This gear takes the drive off the motor of a micro servo, at up to 17,500 rpm and 3.2 mN m at stall. Heights are from the motor's front face.

- Motor shaft: Ø0.8, ending at 2.5. A Ø4 boss surrounds it up to 1.0.
- Driven wheel: 16 teeth, module 0.3, 20°, no profile shift, at a centre distance of 3.58 mm. Its teeth lie from 1.85 to 2.45, and the wheel can rise 0.2 mm or sink 0.05 mm.
- Ratio: 16 : 7.
- Surroundings: a Ø3.3 cavity, open toward the wheel, with its ceiling at 2.7.
- The gear must stay on the shaft without a key or a screw.
- Greased, inside a closed case. 20,000 a year.

Seven teeth at module 0.3 give the ratio. So few teeth would be badly undercut, so the profile is shifted outward by half a module. The tips are cut back by 0.15 module to keep a land on them. The result is Ø2.9 over the tips, inside the Ø3.3 cavity.

The tooth load at stall is only 3.2 / 1.05 = 3 N, so free-cutting brass is enough. It is turned, reamed and hobbed straight through.

The bore is Ø0.79, a 0.01 mm press on the shaft, with about 0.42 mm of metal left under the tooth gaps. A length of 1.3 mm gives the press more grip than the wheel's 0.6 mm face would. With its end level with the shaft's, the gear stays 0.2 mm off the motor's boss and still covers 0.45 mm of the wheel when that rides at its highest.

The model, in build123d:

```python
"""Motor pinion. Its lower end is z = 0, 1.2 mm above the motor's front face."""

import math
from typing import NamedTuple
from build123d import *

UP = (Align.CENTER, Align.CENTER, Align.MIN)
MODULE, PRESSURE_ANGLE = 0.3, 20


class Teeth(NamedTuple):
    """Involute spur teeth. Shift and topping are in modules; topping keeps a land on a small pinion's tips."""

    count: int
    shift: float
    topping: float = 0
    backlash: float = 0.01  # taken off each tooth

    @property
    def pitch_r(self):
        return MODULE * self.count / 2

    @property
    def tip_r(self):
        return self.pitch_r + MODULE * (1 + self.shift - self.topping)

    @property
    def root_r(self):
        return self.pitch_r + MODULE * (self.shift - 1.25)


MOTOR_PINION = Teeth(7, 0.5, 0.15)


def involute(angle):
    return math.tan(angle) - angle


MOTOR_SHAFT_D = 0.8
MOTOR_PRESS = 0.01
STUB_L = 0.9
HUB_D = 3.5
MOTOR_PINION_L = 1.3


def tooth_outline(teeth):
    """The outline of a gear, with a tooth on +X."""
    angle = math.radians(PRESSURE_ANGLE)
    base_r = teeth.pitch_r * math.cos(angle)
    thickness = MODULE * (math.pi / 2 + 2 * teeth.shift * math.tan(angle)) - teeth.backlash

    def half(r):
        return thickness / (2 * teeth.pitch_r) + involute(angle) - involute(math.acos(min(base_r / r, 1)))

    def at(r, turn):
        return r * math.cos(turn), r * math.sin(turn)

    step, foot = 2 * math.pi / teeth.count, half(base_r)
    radii = [base_r + (teeth.tip_r - base_r) * share for share in (0, 0.1, 0.3, 0.6, 1)]
    with BuildSketch(mode=Mode.PRIVATE) as outline:
        with BuildLine():
            for middle in (k * step for k in range(teeth.count)):
                for side in (-1, 1):
                    Spline(*(at(r, middle + side * half(r)) for r in radii))
                ThreePointArc(*(at(teeth.tip_r, middle + k * half(teeth.tip_r)) for k in (-1, 0, 1)))
                # The rounded root, from this tooth's base circle to the next one's
                heel = teeth.root_r - (base_r - teeth.root_r) / 3
                Bezier(at(base_r, middle + foot), at(heel, middle + foot), at(heel, middle + step - foot), at(base_r, middle + step - foot))
        make_face()
    return outline.sketch


teeth = MOTOR_PINION
face = MOTOR_PINION_L
bore = MOTOR_SHAFT_D - MOTOR_PRESS
hub = False

with BuildPart() as gear:
    with BuildSketch():
        add(tooth_outline(teeth))
    extrude(amount=face)
    if hub:
        Cylinder(HUB_D / 2, STUB_L, align=UP)
    Hole(bore / 2)

result = gear.part
```
